The front link of a toy robot's leg swings 10° each way on a 4 mm steel hip rod, carries the leg's shells, keeps time with the other leg and swings the arm. A 7.4 mm tube end on one side and a 7 mm clip on the other, each 2.2 mm off the mid-plane, keep it in place along the rod. From the hip axis, a 3 mm ankle pin lies 112 mm below; a rocker's ball, 7 mm across and 5 mm high, 21 mm above; an arm lever's 4 mm pin 52 mm above and 8 mm behind; shell sockets of 4.28 mm bore, 2 mm off the mid-plane on both sides, 4 mm behind and 15, 31, 56 and 88 mm below; a parallel link whose near face is 12 mm behind; and a floor slot 26 mm above, 4.3 mm wide, whose ends, 10.7 mm ahead and 15.8 mm behind, stop the swing. Pushing a pressed-down robot puts 21 N on the ankle and 112 N on the ball, and one design must serve both legs, 400,000 a year.

Bending peaks at the hip, at 112 N × 21 mm = 2.4 N m, and every bit of flex would show as a loose leg. I therefore use glass-filled nylon, moulded as a flat 4 mm bar.

At the hip the bar is 17 mm wide, with edge flanges that bring it to 8 mm thick. Less the rod's bore, the section modulus there is about 260 mm³, so the stress is 9 MPa. The flanges fade out towards the knee and the rocker, where the moment falls.

The ball works in a window 7.12 mm wide. The 2.4 mm strip ahead of it is the most loaded spot, at about 26 MPa. The arm's pin rides in a fork open at the top, because it moves along the bar as the leg swings.

Pegs of 4 mm stand on both faces, so the shells clamp the bar between them. The bar is symmetrical about its mid-plane; it parts there, and one tool serves both legs.

CAD program (CadQuery, mm):

```python
"""Leg bar. The front link, flanged where it bends most. It carries the shells, takes the rocker's tip in a window, and the arm lever's pin in its fork.
Drawn at its standing height: z = 0 is the ground, -y the front and x = 0 the mid-plane; the hip axis lies at y = -8, z = 150."""

import cadquery as cq

PLAY = 0.2
SIDES = (1, -1)  # back and front edges
PIN = 3
PEG = 4
PIVOT_PLAY = 0.12
SHOULDER_Z = 237
HIP_Z = 150
ANKLE_Z = 38
HIP_Y = -8
SHIN_PEGS = (62, 94)
THIGH_PEGS = (119, 135)
LINK_THICK = 4
LINK_WIDTH = 8
BAR_Y = -4
BAR_FLANGE = 2
BAR_EDGES = {-1: ((HIP_Y - LINK_WIDTH / 2, ANKLE_Z), (-11, 107), (-11, 138), (-14, 147), (-14, 181)), 1: ((HIP_Y + LINK_WIDTH / 2, ANKLE_Z), (0, 62), (3, 135), (3, 181))}
HIP_ROD = 4
ROCKER_Z = 171
ROCKER_THICK = 5
ROCKER_TIP = 7
LEVER = 35
LEVER_PIN = 4


def side(s, inset=0):
    return [(y - s * inset, z) for y, z in BAR_EDGES[s][::s]]


fork, face = SHOULDER_Z - LEVER, LINK_THICK / 2
depth = [(face, SHIN_PEGS[1] - 6), (face + BAR_FLANGE, THIGH_PEGS[0] + 10), (face + BAR_FLANGE, HIP_Z + 6), (face, ROCKER_Z - 2)]
depth += [(-x, z) for x, z in depth[::-1]]

window = (
    cq.Workplane("YZ", origin=(0, HIP_Y, ROCKER_Z))
    .rect(ROCKER_TIP + PIVOT_PLAY, ROCKER_THICK + 2.4)
    .extrude(face, both=True)
    .edges("|X")
    .fillet(0.5)
)
slot = (
    cq.Workplane("YZ", origin=(0, 0, fork + 3))
    .slot2D(8 + LEVER_PIN + PLAY, LEVER_PIN + PLAY, 90)
    .extrude(face, both=True)
)

part = (
    cq.Workplane("YZ")
    .polyline([*side(1), (5.5, fork - 8), (5.5, fork + 6), (-5.5, fork + 6), (-5.5, fork - 8), *side(-1)])
    .close()
    .extrude(face, both=True)
    .edges("|X")
    .edges(">Z")
    .fillet(2)
    .union(cq.Workplane("YZ", origin=(0, HIP_Y, ANKLE_Z)).circle(LINK_WIDTH / 2).extrude(face, both=True))
    .cut(cq.Workplane("YZ", origin=(0, HIP_Y, ANKLE_Z)).circle((PIN + PIVOT_PLAY) / 2).extrude(face, both=True))
    .cut(cq.Workplane("YZ", origin=(0, HIP_Y, HIP_Z)).circle((HIP_ROD + PIVOT_PLAY) / 2).extrude(face, both=True))
    .cut(window)
    .cut(slot)
)

flange_depth = cq.Workplane("XZ").polyline(depth).close().extrude(20, both=True)
for s in SIDES:
    strip = cq.Workplane("YZ").polyline(side(s) + side(s, BAR_FLANGE)[::-1]).close().extrude(5, both=True)
    part = part.union(strip.intersect(flange_depth))

pegs = (
    cq.Workplane("YZ")
    .pushPoints([(BAR_Y, z) for z in SHIN_PEGS + THIGH_PEGS])
    .circle(PEG / 2)
    .extrude(face + 3, both=True)
)

result = part.union(pegs)
```
